This housing joins a robot's upper arm to its forearm and holds both joints' drives. Datum: the elbow axis (along y) in the robot's middle plane; x forward, z up.

- Elbow gearbox: face y = -112, 124 mm bore, sixteen M6 on 133. Its motor: face y = -28, looking +y, 70 mm pilot, four M6 on 90.
- Roll gearbox: axis along x at z = 220, seat x = 190, 142 mm bore, twelve M5 on 130. A seal ring closes it at x = 232, six M4 on 156.
- Rear plate at x = 26, carrying a 60 mm square motor that reaches 136 mm forward, 84.5 below the roll axis.
- Wire feeder: four M6 at z = 302, x = 44 and 114, y = ±36.
- Cable junction, conduit bracket and cover: seat y = -144.
- Elbow motor's leads: two M16 x 1.5 glands, face y = 68, x = 92 and 122, z = 84.
- Zero marks, each on a flat with two M3, 16 apart along z: one at x = 85.5, y = -104, z = 0, the other at x = 224, y = -83.5, z = 220.

The arm's 174 mm hub turns ±80° against the first face. Peaks: 412 N·m elbow, 143 N·m roll. Keep it light. Both gearboxes are greased. 600 yearly.

Two crossing axes, a motor inside and a cable bay call for one hollow body that is light and stiff. That is a cored sand casting in A356 aluminium, milled where drives and covers sit.

A box 132 mm wide, with 7 to 8 mm walls, encloses the roll motor. Above it runs a 162 mm barrel, which grows to 170 at the nose; the 14 mm wall there takes the seal ring's threads. A leg reaches down to the elbow axis. In it, the gearbox bore and a 12 mm wall under the motor enclose a grease chamber, and cast bosses keep the motor's blind threads shut against the grease. Both elbow bores are cut in one set-up, so that motor and gearbox line up.

The cable bay stands out on the arm's side, cut back below so that the arm can swing past. Cast posts, a bridge and a ledge in it carry the cover's screws, the junction and the conduit's bracket. Pads on top take the feeder.

The model, in CadQuery:

```python
"""Elbow housing. J3 is the elbow axis, J4 the roll axis."""

import cadquery as cq
import math

ELBOW_RISE = 220  # J3 to the J4 line
JOINT_Y = -112
DRAFT, STOCK, WALL, MOTOR_WALL = 1.2, 3, 8, 12  # castings: degrees, machining stock, walls
BLEND = 4
SLOPE = math.tan(math.radians(DRAFT))
LEAD = 0.5
TIGHT = 0.02
GATE_LAP, GATE_RELIEF = 2, (3.175, 9, 0.7)  # a cover's gate laps under its rim, and a slot in the seat clears the vestige: width, between centres, depth
PITCH = {3: 0.5, 4: 0.7, 5: 0.8, 6: 1}
CORD_STEP = (3.3, 1.95)

MOTOR_80 = {"circle": 90, "screw": 6, "pilot": (70, 3)}  # circle of its four screws; pilot: diameter, height
RV_20 = {"body": 124, "screws": (6, 133, 16), "motor": 84}  # screws: thread, circle, count; the motor's face, behind the case's
WAVE_32 = {"flange": 142, "screws": (5, 130, 12)}
MARK = (26, 14, 8)
MARK_SEAT = 19
MARK_SUNK = 1.5
HUB3_R = 87
NOSE_R, NOSE_X, BARREL4_R, ELBOW_REAR, ELBOW_FRONT, ELBOW_HALF = 85, 232, 81, 26, 193, 66
CHIN = [(ELBOW_FRONT, 100), (148, 45)]
LEG, LEG_Y = [(0, 0, HUB3_R + 2), (138, 108, 40), (20, 131, -42)], JOINT_Y + RV_20["motor"]
BAY = [(178, 260, 14), (88, 260, 14), (14, 205, -60), (75, 139, 14), (112, 83, 14), (157, 83, 14), (178, 109, 14)]
BAY_Y = -144
BAY_PORT_Y = -186
BAY_GATE_Z = 150  # the height of the cover's gate, in its front wall
BRACKET_W = 50
BRACKET_FOOT = 28
BRACKET_HOLES = (20, 32)
FEEDER_PADS, FEEDER_PAD, FEEDER_Z = (44, 114), (30, 92), ELBOW_RISE + 82
J4_SEAT = 190
J4_OPENING = (126, 88)
JUNCTION, JUNCTION_AT, BAY_EARTH_AT = (56, 34, 30), (134, 196), (167, 170)
GLANDS, GLAND_Y = [(92, 84), (122, 84)], 68


def side(y):
    """The plane at y on which (x, z) is drawn; it faces -y."""
    return cq.Plane((0, y, 0), (1, 0, 0), (0, -1, 0))


def back(y):
    """The plane at y on which (x, -z) is drawn; it faces +y."""
    return cq.Plane((0, y, 0), (1, 0, 0), (0, 1, 0))


def end(x, z=0):
    """The plane at x on which (y, z) is drawn; it faces +x."""
    return cq.Plane((x, 0, z), (0, 1, 0), (1, 0, 0))


def on_j4(x):
    return end(x, ELBOW_RISE)


def level(z):
    return cq.Plane((0, 0, z), (1, 0, 0), (0, 0, 1))


def polar(r, angle, about=(0, 0)):
    return about[0] + r * math.cos(math.radians(angle)), about[1] + r * math.sin(math.radians(angle))


def ring(d, count, first=0):
    return [polar(d / 2, first + 360 * k / count) for k in range(count)]


def spun(profile, plane=cq.Plane.XY()):
    """A profile of (radius, height) turned about the plane's normal."""
    turned = cq.Workplane("XZ").polyline(profile).close().revolve(360, (0, 0, 0), (0, 1, 0))
    return turned.val().moved(plane.location)


def softened(corners):
    """A closed outline through (u, v, cut); each corner is rounded by an arc that begins `cut` before it."""
    points = [cq.Vector(u, v) for u, v, _ in corners]
    ends = []
    for k, (here, (_, _, cut)) in enumerate(zip(points, corners)):
        before = (points[k - 1] - here).normalized()
        ahead = (points[(k + 1) % len(points)] - here).normalized()
        ends.append((here + before * cut, here + ahead * cut, cut))
    path = cq.Workplane().moveTo(ends[-1][1].x, ends[-1][1].y)
    for start, stop, cut in ends:
        path = path.lineTo(start.x, start.y)
        if cut:
            path = path.tangentArcPoint(stop, relative=False)
    return path.wire().val()


def band_angle(first, second):
    """The direction in which a band laid round two circles (u, v, r) faces between them."""
    (u0, v0, r0), (u1, v1, r1) = first, second
    return math.degrees(math.atan2(v1 - v0, u1 - u0) - math.acos((r0 - r1) / math.hypot(u1 - u0, v1 - v0)))


def hull(circles, inset=0):
    """The outline of a band laid round circles (u, v, r), listed anticlockwise; a negative r is a hollow."""
    circles, touches = [(u, v, r - inset) for u, v, r in circles], []
    for first, second in zip(circles, circles[1:] + circles[:1]):
        angle = band_angle(first, second)
        touches.append((polar(first[2], angle, first[:2]), polar(second[2], angle, second[:2])))
    path = cq.Workplane().moveTo(*touches[0][0])
    for (_, b), (c, _) in zip(touches, touches[1:] + touches[:1]):
        path = path.lineTo(*b).tangentArcPoint(c, relative=False)
    return path.wire().val()


def shrunk(outline, by):
    """An outline (a wire, or circles for hull) moved inward."""
    if isinstance(outline, cq.Wire):
        return outline.offset2D(-by, "intersection")[0] if by else outline
    return hull(outline, by)


def drawn(outline, plane, depth, draft=DRAFT):
    """An outline drawn out of a plane by depth (either way), narrowing by the draft."""
    near = shrunk(outline, 0).moved(plane.location)
    far = shrunk(outline, abs(depth) * math.tan(math.radians(draft))).moved(plane.location * cq.Location((0, 0, depth)))
    return cq.Workplane(obj=cq.Solid.makeLoft([near, far], True))


def across(outline, half):
    """An outline in (x, z) drawn both ways from the parting at y = 0."""
    return drawn(outline, side(0), half).union(drawn(outline, side(0), -half))


def prism(outline, plane, depth):
    return cq.Workplane(plane).add(outline.moved(plane.location)).toPending().extrude(depth)


def within(p0, p1):
    return cq.selectors.BoxSelector(p0, p1, boundingbox=True)


def holes(plane, at, d, depth, drill, drilled):
    """Like holes in a face that looks along the plane's normal: d wide to depth, the drill's width below."""
    tool = spun([(0, 1), (d / 2, 1), (d / 2, -depth), (drill / 2, -depth), (drill / 2, -drilled), (0, -drilled - 0.18 * drill)])
    return cq.Workplane(plane).pushPoints(at).eachpoint(lambda place: tool.moved(place), True)


def tapped(plane, at, d, depth, pitch=None):
    pitch = pitch or PITCH[d]
    return holes(plane, at, d, depth, round(d - pitch, 1), depth + 2 * pitch)


def case_screws(plane, unit, depth):
    thread, circle, count = unit["screws"]
    return tapped(plane, ring(circle, count, 180 / count), thread, depth)


def bore(plane, d, depth, lead=LEAD):
    """A round seat with a lead-in, in a face that looks along the plane's normal."""
    r = d / 2
    mouth = [(r + lead, 0), (r, -lead)] if lead else []
    return spun([(0, STOCK + 1), (r + lead, STOCK + 1), *mouth, (r, -depth), (0, -depth)], plane)


def bracket_place():
    """The heel of the conduit's bracket on the bay's seat, flush with the cover's back wall at the port; its x looks outward."""
    (u0, v0, r0), (u1, v1, r1) = BAY[2:4]
    u, v = polar(1, band_angle(*BAY[2:4]))
    reach = (r0 + r1) / 2 + SLOPE * BAY_PORT_Y
    return cq.Plane(((u0 + u1) / 2 + u * reach, BAY_Y, (v0 + v1) / 2 + v * reach), (u, 0, v), (0, -1, 0))


def elbow_box(rear):
    return softened([(rear, 62, 8), (110, 45, 18.24), (*CHIN[1], 4), (*CHIN[0], 8), (ELBOW_FRONT, ELBOW_RISE + 20, 0), (rear, ELBOW_RISE + 20, 0)])


ON_BRACKET = bracket_place()
REAR_PLACE = cq.Plane((ELBOW_REAR, 0, ELBOW_RISE), (0, -1, 0), (-1, 0, 0))  # the rear plate's inner face; its z looks backward
MARK_3 = cq.Plane((HUB3_R - MARK_SUNK, JOINT_Y + MARK[1] / 2 + 1, 0), (0, 0, 1), (1, 0, 0))
MARK_4 = cq.Plane((NOSE_X - MARK[1] / 2 - 1, MARK_SUNK - NOSE_R, ELBOW_RISE), (0, 0, 1), (0, -1, 0))
MARK_SCREWS = [(-8, 0), (8, 0)]
BAY_SCREWS = [(183, 186), (82, 232), (140, 78), (134, 265)]
CASE_CAST, NOSE_CAST = RV_20["body"] - 2 * STOCK, 118  # the cored holes that the seats are cut from
MOTOR_SCREWS, MOTOR_SCREW_DEPTH = ring(MOTOR_80["circle"], 4, 45), 14
REAR_SCREWS = [*(polar(73, angle) for angle in (25, 90, 155, 195, 345)), (-55, -118), (55, -118)]
REAR_DOWELS = [polar(70, 0), polar(70, 180)]
JUNCTION_SCREWS = [(JUNCTION_AT[0] + way * (JUNCTION[0] / 2 + 5), JUNCTION_AT[1]) for way in (-1, 1)]
FEEDER_SCREWS = [(x, way * 36) for x in FEEDER_PADS for way in (-1, 1)]  # for the wire feeder
BRACKET_SCREWS = [(-BRACKET_HOLES[0], way * BRACKET_HOLES[1] / 2) for way in (-1, 1)]
ELBOW_PLUG = cq.Plane((-HUB3_R - 1, -68, 0), (0, 1, 0), (-1, 0, 0))  # grease inlet

# The outside: the barrel's ends slope by the draft to both sides of the parting
rear, front, lean = ELBOW_REAR - 4.5, NOSE_X + 4.5, 100 * SLOPE
barrel_ends = (
    cq.Workplane("XY")
    .polyline([(rear, 0), (rear + lean, -100), (front - lean, -100), (front, 0), (front - lean, 100), (rear + lean, 100)])
    .close()
    .extrude(400)
)
barrel = cq.Workplane(
    obj=spun([(0, 0), (BARREL4_R, 0), (BARREL4_R, ELBOW_FRONT - 12), (NOSE_R, ELBOW_FRONT - 4), (NOSE_R, NOSE_X + 10), (0, NOSE_X + 10)], on_j4(0))
).intersect(barrel_ends)

elbow = across(elbow_box(rear), ELBOW_HALF).union(barrel)
elbow = elbow.edges(within((ELBOW_FRONT - 2.5, -70, 125), (ELBOW_FRONT + 1.5, 70, 175))).fillet(BLEND)

hub_height = STOCK + 4 - JOINT_Y - ELBOW_HALF
hub = cq.Solid.makeCone(HUB3_R + 0.8, HUB3_R + 0.8 - hub_height * SLOPE, hub_height, cq.Vector(0, -ELBOW_HALF + 4, 0), cq.Vector(0, -1, 0))
elbow = (
    elbow.union(drawn(BAY, side(0), STOCK - BAY_Y))
    .union(drawn(LEG, side(LEG_Y + STOCK), ELBOW_HALF + LEG_Y + STOCK + 1))
    .union(hub)
)

for x in FEEDER_PADS:
    middle = FEEDER_Z - 20 + STOCK
    pad = softened([(x + a * FEEDER_PAD[0] / 2, middle + b * 20, 1.5) for a, b in ((1, 1), (-1, 1), (-1, -1), (1, -1))])
    elbow = elbow.union(across(pad, FEEDER_PAD[1] / 2))
    elbow = elbow.edges(within((x - 17, -48, FEEDER_Z - 20), (x + 17, 48, FEEDER_Z))).fillet(BLEND / 2)

elbow = elbow.union(drawn([(*at, 15 + k) for k, at in enumerate(GLANDS)], side(ELBOW_HALF - 4), ELBOW_HALF - 4 - GLAND_Y - STOCK, 5))
elbow = elbow.edges(within((70, ELBOW_HALF - 1, 60), (145, ELBOW_HALF + 1, 105))).fillet(BLEND / 2)

# What the cores form: the box with its barrel and side bay, and the grease chamber of J3
wall, rim, r = WALL - 1, ELBOW_REAR + 16, BARREL4_R - WALL
room = (
    prism(shrunk(elbow_box(rim - WALL), WALL), side(ELBOW_HALF - wall), 2 * (ELBOW_HALF - wall))
    .cut(cq.Workplane("XZ").circle(HUB3_R - 4).extrude(ELBOW_HALF, both=True))
    .intersect(cq.Workplane("XZ").rect(2 * (J4_SEAT - 18), 600).extrude(ELBOW_HALF, both=True))
)
nose_r = WAVE_32["flange"] / 2 - STOCK
room = room.union(cq.Workplane(obj=spun(
    [(0, 10), (J4_OPENING[0] / 2, 10), (J4_OPENING[0] / 2, rim), (r - 3, rim), (r, rim + 3), (r, J4_SEAT - 23), (r - 3, J4_SEAT - 20),
     (NOSE_CAST / 2, J4_SEAT - 20), (NOSE_CAST / 2, J4_SEAT + STOCK), (nose_r, J4_SEAT + STOCK), (nose_r, NOSE_X + 12), (0, NOSE_X + 12)],
    on_j4(0),
)))
room = room.union(cq.Workplane(end(10)).center(0, ELBOW_RISE - 66).rect(J4_OPENING[1], 110).extrude(rim).edges("|X").fillet(10))

posts = cq.Workplane(side(-40)).pushPoints(BAY_SCREWS).circle(7.5).extrude(-BAY_Y - 20)
ledge = (
    cq.Workplane(ON_BRACKET)
    .workplane(offset=-12)
    .center(-(BRACKET_FOOT + 2) / 2, 0)
    .rect(BRACKET_FOOT + 2, BRACKET_W)
    .extrude(32)
)
bay = (
    prism(hull(BAY, 11), side(-40), -BAY_Y - 30)
    .cut(cq.Workplane(side(0)).center(J4_SEAT - 18, 0).rect(300 - J4_SEAT + 18, 400, centered=False).extrude(NOSE_R + 6))
    .cut(posts)
    .cut(ledge)
)
for x, z in ((0, JUNCTION_AT[1] - 10), (BAY_EARTH_AT[0] - 8, BAY_EARTH_AT[1] - 8)):
    bridge = cq.Workplane(side(BAY_Y + 10)).center(x, z).rect(300 - x, JUNCTION_AT[1] + 10 - z, centered=False).extrude(30)
    bay = bay.cut(bridge)
room = room.union(bay)
room = room.cut(cq.Workplane(level(FEEDER_Z + 1)).pushPoints(FEEDER_SCREWS).circle(8).extrude(-18))

case, chamber_end = CASE_CAST / 2, MOTOR_WALL - RV_20["motor"]
room = room.union(cq.Workplane(obj=spun(
    [(0, 10), (case, 10), (case, -20), (72, -20), (76, -24), (76, chamber_end + 4), (72, chamber_end), (0, chamber_end)],
    side(JOINT_Y),
)))
# The metal that keeps blind threads shut against the grease behind a thin wall
bosses = (
    cq.Workplane(side(LEG_Y))
    .pushPoints(MOTOR_SCREWS)
    .circle(2.5 * MOTOR_80["screw"] / 2)
    .extrude(MOTOR_SCREW_DEPTH + 2 * PITCH[MOTOR_80["screw"]] + 4)
)
room = room.cut(bosses)

elbow = elbow.cut(room)

# Machined faces
elbow = (
    elbow.cut(cq.Workplane(side(JOINT_Y)).circle(HUB3_R + 3).extrude(3 * STOCK))
    .cut(cq.Workplane(side(BAY_Y)).center(130, 180).rect(200, 260).extrude(3 * STOCK))
    .cut(cq.Workplane(side(LEG_Y)).circle(56).extrude(-STOCK - 1))
    .cut(cq.Workplane(side(GLAND_Y)).center(107, GLANDS[0][1]).rect(90, 60).extrude(-2 * STOCK))
    .cut(cq.Workplane(on_j4(NOSE_X)).circle(NOSE_R + 3).extrude(3 * STOCK))
    .cut(cq.Workplane(end(ELBOW_REAR)).center(0, 210).rect(200, 240).extrude(-3 * STOCK))
    .cut(cq.Workplane(level(FEEDER_Z)).center(80, 0).rect(140, 120).extrude(3 * STOCK))
)
for mark in (MARK_3, MARK_4):
    elbow = elbow.cut(cq.Workplane(mark).rect(2 * MARK[0], MARK_SEAT).extrude(10))

# The slot under the gate of the bay's cover
width, length, depth = GATE_RELIEF
gate_x = BAY[0][0] + BAY[0][2] + BAY_Y * SLOPE - GATE_LAP / 2
elbow = elbow.cut(cq.Workplane(side(BAY_Y)).center(gate_x, BAY_GATE_Z).slot2D(length + width, width, 90).extrude(-depth))

# Seats
pilot_d, pilot_height = MOTOR_80["pilot"]
elbow = (
    elbow.cut(bore(side(JOINT_Y), RV_20["body"], 22, 1))
    .cut(bore(back(LEG_Y), pilot_d, pilot_height + CORD_STEP[1]))  # the short pilot enters whole, and its end presses the O-ring on a shoulder
    .cut(bore(back(LEG_Y), pilot_d - 10, MOTOR_WALL + 1, lead=0))  # cast solid, under the riser
    .cut(bore(on_j4(NOSE_X), WAVE_32["flange"], NOSE_X - J4_SEAT, 1))
)

# Threads and dowel holes
dowel = 5 - TIGHT
elbow = (
    elbow.cut(case_screws(side(JOINT_Y), RV_20, 14))
    .cut(tapped(back(LEG_Y), MOTOR_SCREWS, MOTOR_80["screw"], MOTOR_SCREW_DEPTH))
    .cut(case_screws(on_j4(J4_SEAT), WAVE_32, 14))
    .cut(tapped(on_j4(NOSE_X), ring(156, 6, 30), 4, 10))
    .cut(tapped(REAR_PLACE, REAR_SCREWS, 5, 13))
    .cut(holes(REAR_PLACE, REAR_DOWELS, dowel, 9, round(dowel - 0.2, 1), 10))
    .cut(tapped(side(BAY_Y), BAY_SCREWS, 4, 11))
    .cut(tapped(side(BAY_Y), [*JUNCTION_SCREWS, BAY_EARTH_AT], 4, 13))
    .cut(tapped(ON_BRACKET, BRACKET_SCREWS, 5, 15))
    .cut(tapped(level(FEEDER_Z), FEEDER_SCREWS, 6, 10))
    .cut(tapped(back(GLAND_Y), [(x, -z) for x, z in GLANDS], 16, 16, 1.5))
    .cut(tapped(MARK_3, MARK_SCREWS, 3, 6))
    .cut(tapped(MARK_4, MARK_SCREWS, 3, 6))
    .cut(tapped(ELBOW_PLUG, [(0, 0)], 10, 16, 1))
)

result = elbow
```
